The shaft of an axial piston motor carries the turning cylinder barrel and drives a gearbox. Distances run inboard from the inboard face of the front bearing's inner ring.

- Front taper roller bearing: 45 x 85 x 20.75 mm. Rear: 30 x 62 x 21.25 mm, its inner ring starting at 178.75 mm. The shaft ends before 201 mm.
- Barrel: inner spline of 38 teeth, module 1.25, 20°, from 43 to 65 mm; inboard of that its bore is 50.9 mm. It is slid on from inboard.
- Ball guide: same spline, from 32 to 40 mm, moving 1.1 mm inboard.
- Lip seal for a 40 mm shaft, from -31 to -24 mm, in place before the shaft goes in.
- Coupling sleeve: inner spline of 23 teeth, module 1.5, 20°, from -32 mm outboard. The next shaft starts at -65 mm.
- A tipping swash plate with a 66 mm bore surrounds the shaft beside the front bearing.
- Loads: 880 N m, and 29.6 kN sideways at 53 mm; up to 1,900 rpm.
- Hydraulic oil to 90 °C; 3,000 a year.

The side force acts 63 mm from the front bearing's middle and 136 mm from the rear one's. It bends the shaft with 29.6 kN x 63 x 136 / 200 mm = 1,270 N m, or about 150 MPa at the barrel spline's 44.4 mm root. Torque is worst in the 30.55 mm neck beside the coupling spline: 16 x 880 N m / (π x 30.55³), about 157 MPa in shear. Where this neck meets the end of the seal track, a sharp corner would at least double that to over 300 MPa, enough to crack the shaft in time as travel reverses. A 1.5 mm radius keeps the peak there to about 1.6 x 157 = 250 MPa. The radius reaches 0.5 mm into the coupling, but at the coupling's edge it is down to 30.72 mm across, below the spline's 30.75 mm roots, so the coupling clears it.

The shaft is 20MnCr5, turned, hobbed, case-hardened and ground, since splines, bearing seats and seal track all need hard surfaces.

- One 50 mm spline, at full depth for 36 mm, drives both barrel and ball guide, so one hob pass serves both. The 44.2 mm waists beside it lie just below its roots and let the hob run out.
- A 54 mm collar gives the front bearing a 4.5 mm shoulder.
- Diameters fall toward the gearbox: 45 mm seat, 40 mm seal track, 37.5 mm spline. The spline therefore passes the waiting seal without touching its lip.
- Both bearing seats are 0.03 mm oversize for a press fit.

The part in CadQuery (millimetres):

```python
"""Motor shaft. It tilts about 4 minutes of arc in its bearings at full pressure.

Drawn along z, which runs inboard; the brief's distances start at z = -197, the front bearing's shoulder.
"""

import cadquery as cq
from math import acos, cos, degrees, pi, radians, sin, tan


class Gear:
    def __init__(self, module, teeth, shift=0, backlash=0.1):
        self.module, self.teeth, self.shift, self.backlash = module, teeth, shift, backlash


GRIP = 0.015
BARREL_SPLINE = Gear(1.25, 38)
DRIVE_SPLINE = Gear(1.5, 23)
SHAFT_END = -261.5
CENTRE = -144
NOSE_SPLINE = 22
FRONT_BORE, FRONT_WIDTH = 45, 20.75  # ISO 355: 30209
REAR_BORE, REAR_WIDTH = 30, 21.25  # ISO 355: 32206
FRONT_Z = -217.75
REAR_Z = 3
LIP_SEAL_Z = -228
LIP_R = 20


def polar(r, angle):
    return (r * cos(radians(angle)), r * sin(radians(angle)))


def tip_r(gear):
    return gear.module * (gear.teeth / 2 + gear.shift + 1)


def root_r(gear):
    return gear.module * (gear.teeth / 2 + gear.shift - 1.25)


def flank(gear, inner, outer, shares=(0, 0.2, 0.45, 0.7, 1)):
    """Radius and half angle of a tooth, at places up its involute."""
    pitch, pressure = gear.module * gear.teeth / 2, radians(20)
    base = pitch * cos(pressure)
    half = (gear.module * (pi / 2 + 2 * gear.shift * tan(pressure)) - gear.backlash) / (2 * pitch) + tan(pressure) - pressure
    points = []
    for share in shares:
        r = inner + (outer - inner) * share
        a = acos(min(1, base / r))
        points.append((r, degrees(half - tan(a) + a)))
    return points


def teeth(gear, outline):
    """Add the outline of a hobbed wheel, with a tooth on +x, to a workplane."""
    side = flank(gear, root_r(gear) + 0.3 * gear.module, tip_r(gear))
    step = 360 / gear.teeth
    foot = min(side[0][1] + degrees(0.22 * gear.module / root_r(gear)), 0.48 * step)
    side = [(root_r(gear), foot), *side]
    tip, land = side[-1]
    for k in range(gear.teeth):
        middle = k * step
        rise = [polar(r, middle - a) for r, a in side]
        fall = [polar(r, middle + a) for r, a in reversed(side)]
        outline = outline.lineTo(*rise[0]) if k else outline.moveTo(*rise[0])
        outline = (
            outline.spline(rise[1:], includeCurrent=True)
            .threePointArc(polar(tip, middle), polar(tip, middle + land))
            .spline(fall[1:], includeCurrent=True)
        )
    return outline.close()


def tooth_gaps(gear, low, high):
    """What the hob takes away between two heights."""
    blank = cq.Workplane("XY", origin=(0, 0, low)).circle(tip_r(gear) + 1)
    return teeth(gear, blank).extrude(high - low)


DRIVE_NECK_R, DRIVE_SPLINE_L = root_r(DRIVE_SPLINE) - 0.1, 20
NECK_FILLET = 1.5  # where the neck meets the seal track; a sharp corner would crack
NOSE_END = CENTRE + 1 - NOSE_SPLINE / 2
GUIDE_NOSE = -21
SPLINE_RAMP = 3
BARREL_SPLINE_TOP = NOSE_END + NOSE_SPLINE
SHAFT_TOP, REAR_SHOULDER, FRONT_SHOULDER = REAR_Z - 1, REAR_Z - REAR_WIDTH, FRONT_Z + FRONT_WIDTH

low, high = CENTRE + GUIDE_NOSE - SPLINE_RAMP, BARREL_SPLINE_TOP + 2 * SPLINE_RAMP
drive_top = SHAFT_END + DRIVE_SPLINE_L
waist, spline, collar = root_r(BARREL_SPLINE) - 0.1, tip_r(BARREL_SPLINE), FRONT_BORE / 2 + 4.5
rear_seat, front_seat = REAR_BORE / 2 + GRIP, FRONT_BORE / 2 + GRIP
drive_tip = tip_r(DRIVE_SPLINE)

# Half section: radius and height
profile = [
    (0, SHAFT_TOP),
    (rear_seat - 1, SHAFT_TOP),
    (rear_seat, SHAFT_TOP - 1),
    (rear_seat, REAR_SHOULDER),
    (waist, REAR_SHOULDER),
    (waist, high),
    (spline, high - SPLINE_RAMP),
    (spline, low + SPLINE_RAMP),
    (waist, low),
    (waist, low - 10),
    (collar, low - 20),
    (collar, FRONT_SHOULDER),
    (front_seat, FRONT_SHOULDER),
    (front_seat, FRONT_Z + 2),
    (front_seat - 1, FRONT_Z + 1),
    (LIP_R, FRONT_Z + 1),
    (LIP_R, LIP_SEAL_Z + 1.5),
    (LIP_R - 1.5, LIP_SEAL_Z),
    (DRIVE_NECK_R, LIP_SEAL_Z),
    (DRIVE_NECK_R, drive_top),
    (drive_tip, drive_top),
    (drive_tip, SHAFT_END + 1),
    (drive_tip - 1, SHAFT_END),
    (0, SHAFT_END),
]

neck_corner = cq.selectors.BoxSelector(
    (-DRIVE_NECK_R - 1, -DRIVE_NECK_R - 1, LIP_SEAL_Z - 1),
    (DRIVE_NECK_R + 1, DRIVE_NECK_R + 1, LIP_SEAL_Z + 1),
    boundingbox=True,
)

result = (
    cq.Workplane("XZ")
    .polyline(profile)
    .close()
    .revolve(360, (0, 0, 0), (0, 1, 0))
    .edges(neck_corner)
    .fillet(NECK_FILLET)
    .cut(tooth_gaps(BARREL_SPLINE, low, high))
    .cut(tooth_gaps(DRIVE_SPLINE, SHAFT_END, drive_top))
)
```
